- This piece carries and guides the three jaws of an air gripper, 1,000 a year. It may weigh 150 g.
- Datum: rear face z = 0, on a 55 mm body; front face z = 18.5.
- Jaws at 30°, 150°, 270°: ground steel feet 14 × 5.97, soles at z = 8, necks 7.97 wide. Closed, the feet span radius 9 to 31.5; they move 4 outwards. Play at most 0.1.
- Load: 92 N per jaw, 30 in front of the face, plus 151 N along the axis.
- Drive cam: 16 hub, arms 7 wide to radius 17.5 under the jaws, z = 4 to 10.3, rising 5.9.
- Body: 23.9 spigot 2 long; M3 screws reaching 6 in on a 46 circle below the jaws; 3 mm pin 3.5 proud at radius 22.5, 0°.
- Cover plate 34 × 1.9, flush in front, with M2.5 × 8 screws on a 24 circle at 90°, 210°, 330°.
- M4 cap screws pass through on a 45 circle at the same angles, heads sunk.
- Coolant mist; open jaws may sweep up to 80.

The tilting load decides the diameter. At 63 mm, 18.5 mm of each foot stays supported with the jaws open; at the body's 55 mm it would be 14.5. Only the first 3 mm keep the 55 outline.

The piece holds about 37 cm³: 100 g in aluminium, 290 g in steel. So it is 6061, turned from bar, with the three T-slots milled in one set-up so that they share a centre. Hard anodising gives the slides their wearing skin. Slots of 8.04 and 6.04 lose 0.025 to the coat and leave 0.045 of play.

A 0.6 relief under the middle of each foot leaves two bearing strips. Pockets 8.04 wide sink to z = 3.5, half a millimetre under the cam's arms.

The M3 threads sit in the slot floor, so these screws stay hidden under the jaws. The pin enters a radial slot and only sets the angle; the 24 bore does the centring.

The model, in CadQuery:

```python
"""Guide."""

import cadquery as cq

EDGE = 0.3  # broken edges
SEAM = 0.4  # chamfer to each side of a joint in the stack
M2_5 = (2.5, 0.45)
M3 = (3, 0.5)
TAP_ROOM = 3  # pitches drilled beyond a blind thread
SINK = 0.2  # chamfer at the mouth of a hole
JAWS, JAW_ANGLE = 3, 270
JAW_ANGLES = [(JAW_ANGLE + k * 360 // JAWS) % 360 for k in range(JAWS)]
BODY_D = 55
GUIDE_H = 18.5
BOLT_R = 22.5
MOUNT_ANGLE = 90
MOUNT_D, MOUNT_BORE, MOUNT_BORE_H = 4.5, 7.5, 8  # ISO 273 clearance for M4 from the front
GUIDE_BOLT_R = 23
GUIDE_PIN_ANGLE = 0
PIN_SLOT_W, PIN_SLOT_L, PIN_SLOT_H = 3.04, 4, 4  # radial: the body's spigot alone centres the guide
SPIGOT_D, SPIGOT_H = 24, 2  # centres the guide
GUIDE_D, GUIDE_NECK_H, GUIDE_CHAMFER = 63, 3, 1.8
GUIDE_BORE, SPIGOT_ROOM = 19, 0.2
SLIDE_Z = 8  # floor of the T-slots
WAY_W, WAY_H = 8, 6  # nominal sizes of a jaw's neck and foot
WAY_OVER = 0.04
SLOT_W, TEE_W, TEE_H, RELIEF_H = WAY_W + WAY_OVER, 14.4, WAY_H + WAY_OVER, 0.6
POCKET_END, POCKET_Z, POCKET_CORNER = 20.5, 3.5, 3.3  # room for the cam's arms
PLATE_D, PLATE_T, PLATE_GAP = 34, 1.9, 0.2
PLATE_SCREW_R = 12
PLATE_THREAD_H = 7
GUIDE_SKIN = [(BODY_D, 0, SEAM), (BODY_D, GUIDE_NECK_H), (GUIDE_D, GUIDE_NECK_H, SEAM), (GUIDE_D, GUIDE_H, GUIDE_CHAMFER)]
GUIDE_HOLLOW = [(SPIGOT_D, 0, EDGE), (SPIGOT_D, SPIGOT_H + SPIGOT_ROOM), (GUIDE_BORE, SPIGOT_H + SPIGOT_ROOM), (GUIDE_BORE, GUIDE_H - PLATE_T),
                (PLATE_D + 2 * PLATE_GAP, GUIDE_H - PLATE_T), (PLATE_D + 2 * PLATE_GAP, GUIDE_H)]
FROM_REAR = cq.Plane(origin=(0, 0, 0), xDir=(1, 0, 0), normal=(0, 0, -1))


def half_section(skin, bore):
    """The outline that a turned piece is revolved from, with its corners chamfered."""
    corners = [*skin, *reversed(bore)]
    points = [cq.Vector(corner[0] / 2, corner[1]) for corner in corners]
    outline = []
    for i, corner in enumerate(corners):
        point = points[i]
        if len(corner) == 3:
            for neighbour in (points[i - 1], points[(i + 1) % len(points)]):
                outline.append(point + (neighbour - point).normalized() * corner[2])
        else:
            outline.append(point)
    return [(p.x, p.y) for p in outline]


def pin_slot():
    """The room of a slot for a clocking pin, along X above z = 0, with its chamfer."""
    mouth = (
        cq.Workplane("XY", origin=(BOLT_R, 0, 0))
        .slot2D(PIN_SLOT_L + 2 * SINK, PIN_SLOT_W + 2 * SINK)
        .extrude(SINK, taper=45)
    )
    return (
        cq.Workplane("XY", origin=(BOLT_R, 0, 0))
        .slot2D(PIN_SLOT_L, PIN_SLOT_W)
        .extrude(PIN_SLOT_H)
        .union(mouth)
    )


guide = (
    cq.Workplane("XZ")
    .polyline(half_section(GUIDE_SKIN, GUIDE_HOLLOW))
    .close()
    .revolve(360, (0, 0, 0), (0, 1, 0))
)

# T-slot for a jaw, along +X
half_slot = [
    (SLOT_W / 2, -RELIEF_H),
    (SLOT_W / 2, 0),
    (TEE_W / 2, 0),
    (TEE_W / 2, TEE_H),
    (SLOT_W / 2 + EDGE, TEE_H),  # clears the root of the jaw's neck
    (SLOT_W / 2, TEE_H + EDGE),
    (SLOT_W / 2, GUIDE_H - RELIEF_H),
]
slot = (
    cq.Workplane("YZ", origin=(0, 0, SLIDE_Z))
    .polyline(half_slot + [(-x, y) for x, y in reversed(half_slot)])
    .close()
    .extrude(GUIDE_D / 2 + 1)
)

# pockets for the cam's arms
pocket = (
    cq.Workplane("XY", origin=(POCKET_END / 2, 0, POCKET_Z))
    .rect(POCKET_END, SLOT_W)
    .extrude(SLIDE_Z - POCKET_Z)
    .edges("|Z")
    .fillet(POCKET_CORNER)
)

for angle in JAW_ANGLES:
    guide = guide.cut(slot.rotate((0, 0, 0), (0, 0, 1), angle))
for angle in JAW_ANGLES:
    guide = guide.cut(pocket.rotate((0, 0, 0), (0, 0, 1), angle))

# mounting screws
guide = (
    guide.copyWorkplane(cq.Workplane("XY", origin=(0, 0, GUIDE_H)))
    .polarArray(BOLT_R, MOUNT_ANGLE, 360, JAWS)
    .cskHole(MOUNT_BORE, MOUNT_BORE + 2 * SEAM, 90, MOUNT_BORE_H)
    .polarArray(BOLT_R, MOUNT_ANGLE, 360, JAWS)
    .hole(MOUNT_D)
)

# blind threads for the plate, with the drilled room under them
d, pitch = M2_5
guide = (
    guide.copyWorkplane(cq.Workplane("XY", origin=(0, 0, GUIDE_H - PLATE_T)))
    .polarArray(PLATE_SCREW_R, MOUNT_ANGLE, 360, JAWS)
    .cskHole(d, d + 2 * SINK, 90, PLATE_THREAD_H)
    .polarArray(PLATE_SCREW_R, MOUNT_ANGLE, 360, JAWS)
    .hole(d - pitch, PLATE_THREAD_H + TAP_ROOM * pitch)
)

# threads from the rear, up to the T-slots
guide = (
    guide.copyWorkplane(cq.Workplane(FROM_REAR))
    .polarArray(GUIDE_BOLT_R, -JAW_ANGLE, 360, JAWS)
    .cskHole(M3[0], M3[0] + 2 * SINK, 90, SLIDE_Z)
)

guide = guide.cut(pin_slot().rotate((0, 0, 0), (0, 0, 1), GUIDE_PIN_ANGLE))

result = guide
```
